The blade of a chopper must turn 24 degrees at each 35 mm stroke, half going down and half in the last 6 mm coming up. This is the fixed half of the mechanism. Heights are from the underside of the housing's web.

- Web: 3 mm thick, hole 26.9 mm, six slots 4.2 mm wide, one every 60 degrees, 31.8 mm across each opposite pair. One pair is for this part; the other four drain the neck. Fit from above, without tools. The neck above has 32.9 mm clear.
- Moving sleeve: barrel up to radius 8.7 mm; ribs to 10.9 mm, 11 degrees wide, five long and five short alternating every 36 degrees. At rest the short ribs are straight below 0.5 mm and ramp over 9 degrees to points at 4.7 mm. The long ones point down at 12.1 mm and are straight above 15.4 mm.
- Return spring: 26.5 mm outside, 1.6 mm wire, stands on this part at 5.3 mm; up to 32 N.
- Moving parts come to -5 mm below and 8 mm above.
- Wet. 200,000 a year.

A 24 degree step means fifteen pawls. Each is 11 degrees wide, which leaves 13 degree gaps for the 11 degree ribs.

Each pawl has a ramp at both ends. The upper one, 3.3 mm high, is about 25 degrees off the axis, since the hand drives it. The lower one is 4.2 mm high and about 20 degrees, because only the spring turns the blade there. All tips are points, so a rib that comes back after a part stroke slides off to one side and doesn't land on a flat.

PA6 is tough enough for the tips and for the snap. Two ears rest on the web, carry the spring's load and centre its lowest coil. Two barbs, a quarter turn away, catch 0.4 mm under the web, and two keys in the slots stop rotation.

With ears and barbs apart, the mould opens in a straight pull with no slides.

The model, in CadQuery:

```python
"""Pawl ring.

Sizes that end in _Z are heights above the worktop, where the underside of the web is at 105.
The model's own zero is the ring's foot, 4.2 mm below that underside.
"""

from math import radians, tan
import cadquery as cq

PLAY = 0.2
WEB_Z = 105
WEB_T = 3
SLOT_R = 15.8
KEY_W = 4
PAWLS = 15
TOOTH_ARC = 11
TIP_ARC, TIP_H = 2, 0.6  # a bevel behind each tip makes it a point, so that after a part stroke the ribs slip back between the pawls
RIB_R = 10.9
PAWL_R = 8.9
RING_R = 13.25
UP_RAMP, DOWN_RAMP, LAND_H = 4.2, 3.3, 2  # heights; the ramps stand 20 and 25 degrees off the axis
EAR_ARC, EAR_H, BARB_ARC, BARB_H = 60, 3.5, 30, 0.6
RING_Z, EAR_Z = WEB_Z - UP_RAMP, WEB_Z + WEB_T
PLUNGER_D = 32.5
SPRING_Z = WEB_Z + LAND_H + DOWN_RAMP
GUIDE_R = PLUNGER_D / 2 + PLAY


def profile(*corners, z0=0):
    """A half section to revolve, from corners (r, z); z0 becomes the piece's zero."""
    points = [(r, z - z0) for r, z in corners]
    return cq.Sketch().polygon(points + points[:1])


def turned(section, at=0, arc=360):
    """A half section revolved about Z through arc, starting at the angle at."""
    solid = cq.Workplane("XZ").placeSketch(section).revolve(arc, (0, 0, 0), (0, 1, 0))
    return solid.rotate((0, 0, 0), (0, 0, 1), at)


def tooth(inner, outer, *corners):
    """A pawl or rib with radial flanks, from corners (angle, z)."""
    start, end = ([(r * tan(radians(angle)), z) for angle, z in corners] for r in (inner, outer))
    return (
        cq.Workplane("YZ")
        .workplane(offset=inner)
        .polyline(start)
        .close()
        .workplane(offset=outer - inner)
        .polyline(end)
        .close()
        .loft(ruled=True)
    )


half, bore, ear, hook = TOOTH_ARC / 2, RIB_R + PLAY, GUIDE_R - PLAY, WEB_Z - PLAY / 2
low, high, top = UP_RAMP, UP_RAMP + LAND_H, SPRING_Z - RING_Z

ring = turned(profile((bore + 0.3, RING_Z), (RING_R - 0.4, RING_Z), (RING_R, hook), (RING_R, SPRING_Z),
                      (bore + 0.3, SPRING_Z), (bore, WEB_Z + LAND_H), (bore, WEB_Z), z0=RING_Z))

pawl = tooth(PAWL_R, bore + 0.5, (-half, TIP_H), (TIP_ARC - half, 0), (half, low),
             (half, high), (TIP_ARC - half, top), (-half, top - TIP_H))
for i in range(PAWLS):
    ring = ring.union(pawl.rotate((0, 0, 0), (0, 0, 1), i * 360 / PAWLS))

# ears lie on the web and centre the spring; barbs catch under the web
ear_section = profile((RING_R - 1, EAR_Z), (ear, EAR_Z), (ear, EAR_Z + EAR_H), (RING_R + PLAY, EAR_Z + EAR_H),
                      (RING_R + PLAY, SPRING_Z), (RING_R - 1, SPRING_Z), z0=RING_Z).vertices(">Y").fillet(0.5)
barb_section = profile((RING_R - 0.4, RING_Z), (RING_R + BARB_H, hook - 0.5), (RING_R + BARB_H, hook),
                       (RING_R - 0.4, hook), z0=RING_Z)
for at in (0, 180):
    ring = ring.union(turned(ear_section, at - EAR_ARC / 2, EAR_ARC))
    ring = ring.union(turned(barb_section, at + 90 - BARB_ARC / 2, BARB_ARC))

# keys
keys = (
    cq.Workplane("XY", origin=(0, 0, WEB_Z - RING_Z))
    .rect(2 * SLOT_R, KEY_W)
    .extrude(WEB_T)
    .edges("|Z")
    .fillet(0.5)
    .cut(cq.Workplane("XY", origin=(0, 0, WEB_Z - RING_Z)).circle(RING_R - 1).extrude(WEB_T))
)

result = ring.union(keys)
```
